We need a cushion between a therapy backpack's flat metal plate and the wearer's back. The pack weighs about 3.5 kg and is worn for an hour indoors. Ten a year.

The plate is 230 wide and 320 high. From its centre, x across and y up, M3 screw heads 1.7 high stand at x 41 and 84.5, y -88, -57 and 24, and at x -103 and -81, y -85 and -5. Nuts 6.3 wide and 1.5 high stand at y 54, x -62, -14, 2 and 50, and at (103, -68). A hex key must reach the screws with the cushion in place.

The plate has open windows. Behind two of them, 26 wide and centred at (62, -85) and (62, -22), driven arms sweep 3 behind the plate's front face. Behind two more, 102 wide and centred at (-19, -104) and (-21, -15), motor bells turn 10 behind it. Nothing may be pressed into these parts.

Shoulder straps leave through slots that start at y = 96. Belt straps leave through slots from 87 outward on each side, between y = -151.5 and -98.5. The belt's own foam pads start 93 out on each side and reach up to y = -91. Cover screws at y = -154 and at 109 to either side must stay free.

Heads and nuts up to 1.7 mm high would press into the back, so the pad has 10 mm of foam, cut from sheet. At ten a year a flat outline needs no tool of its own.

It is 200 mm wide and runs from y = -146 to 90, which leaves 6 mm below the shoulder slots and clears the cover screws. Below y = -96 it narrows to 164 mm, so its edges stay 5 mm inside the belt slots. Left whole, the lower corners of the wide part would overlap the belt's pads, by up to 7 mm across and 5 mm up. So each has a notch 8 mm wide and 6 mm high, which clears the belt's pad by 1 mm. The corners are rounded, the upper ones at 20 mm.

A 10 mm hole lies over each of fifteen screws and nuts. It clears a 5.7 mm head by about 2 mm all round and lets a key in. The two screws at x = -103 lie just outside the pad, so their holes only nick its edge. The nut at x = 103 just reaches the edge. Foam alone would give way to it, but the stiff sheet behind the foam wouldn't, so a hole nicks the edge there too.

Foam alone can't close the plate's windows safely. If the wearer leans back and squeezes soft foam by 3 mm, it can bulge about as far into a window and meet the driven arms. So a 1 mm polycarbonate sheet is glued between plate and foam, with the same outline and holes. It makes the pad 11 mm thick and adds about 53 g; the program draws sheet and foam as one body. Across a 26 mm window it bends about 0.5 mm under 20 kPa, which leaves 2.5 mm to the arms. Across the 102 mm windows, where the glue on both sides holds it taut, it bows less than 4 mm, and the motor bells turn 10 mm behind.

The part in CadQuery (millimetres):

```python
"""Back pad."""

import cadquery as cq

PLAY = 0.5
BATTERY_AT = (-92, -55, 38)
CLAMP_AT = (94, -68)
LEAD_CLAMP = (6.2, 1.2, 8, 9)
CRADLE_LEG_Y = (-30, 50)
CRADLE_SCREW_X = 11
DRIVE_HOLES = 48
DRIVES_AT = [(-38, 54), (26, 54)]
BACK_PAD_T = 10
BACK_SHEET_T = 1  # polycarbonate, which keeps the foam out of the plate's windows
ACTUATOR_X = 38.5
ACTUATOR_Y = -100
OUTPUT_L = 22
WALL_T = 5
WALL_FEET = (12, 43, 124)
SPRING_T = 6
SPRING_Z = OUTPUT_L + PLAY
DRUM_FACE = SPRING_Z + SPRING_T
RIM_Z = DRUM_FACE + 3
RIM_T = 10
DRUM_FLANGE_T = 1.5
WALL_Z = RIM_Z + RIM_T + PLAY + DRUM_FLANGE_T


def both(x, y=0):
    return [(x, y), (-x, y)]


FRAME_SCREWS = [(ACTUATOR_X + z + WALL_T / 2, ACTUATOR_Y + x) for z in (0, WALL_Z) for x in WALL_FEET]
CRADLE_FEET = [(x, y) for y in CRADLE_LEG_Y for x, _ in both(CRADLE_SCREW_X)]
CRADLE_SCREWS = [(BATTERY_AT[0] + x, BATTERY_AT[1] + y) for x, y in CRADLE_FEET]
DRIVE_SCREWS = [(x + u, y) for x, y in DRIVES_AT for u, _ in both(DRIVE_HOLES / 2)]
CLAMP_SCREW = (CLAMP_AT[0] + LEAD_CLAMP[3], CLAMP_AT[1])
CLINCH_NUTS = DRIVE_SCREWS + [CLAMP_SCREW]


def make_back_pad():
    """Foam on a stiff sheet, drawn as one body; z = 0 on the plate."""
    half = [(86, -146, 12), (86, -96, 6), (96, -96, 3), (96, -90, 1), (104, -90, 4), (104, 90, 20)]  # notched for the belt's pads
    corners = [(x - 4, y, r) for x, y, r in half] + [(4 - x, y, r) for x, y, r in reversed(half)]
    thickness = BACK_SHEET_T + BACK_PAD_T
    pad = cq.Workplane("XY").polyline([(x, y) for x, y, _ in corners]).close().extrude(-thickness)
    for x, y, r in corners:
        pad = pad.edges("|Z").edges(cq.selectors.NearestToPointSelector((x, y, -thickness / 2))).fillet(r)
    holes = (
        cq.Workplane("XY")
        .pushPoints(FRAME_SCREWS + CRADLE_SCREWS + CLINCH_NUTS)
        .circle(5)
        .extrude(-thickness)
    )
    return pad.cut(holes)


result = make_back_pad()
```
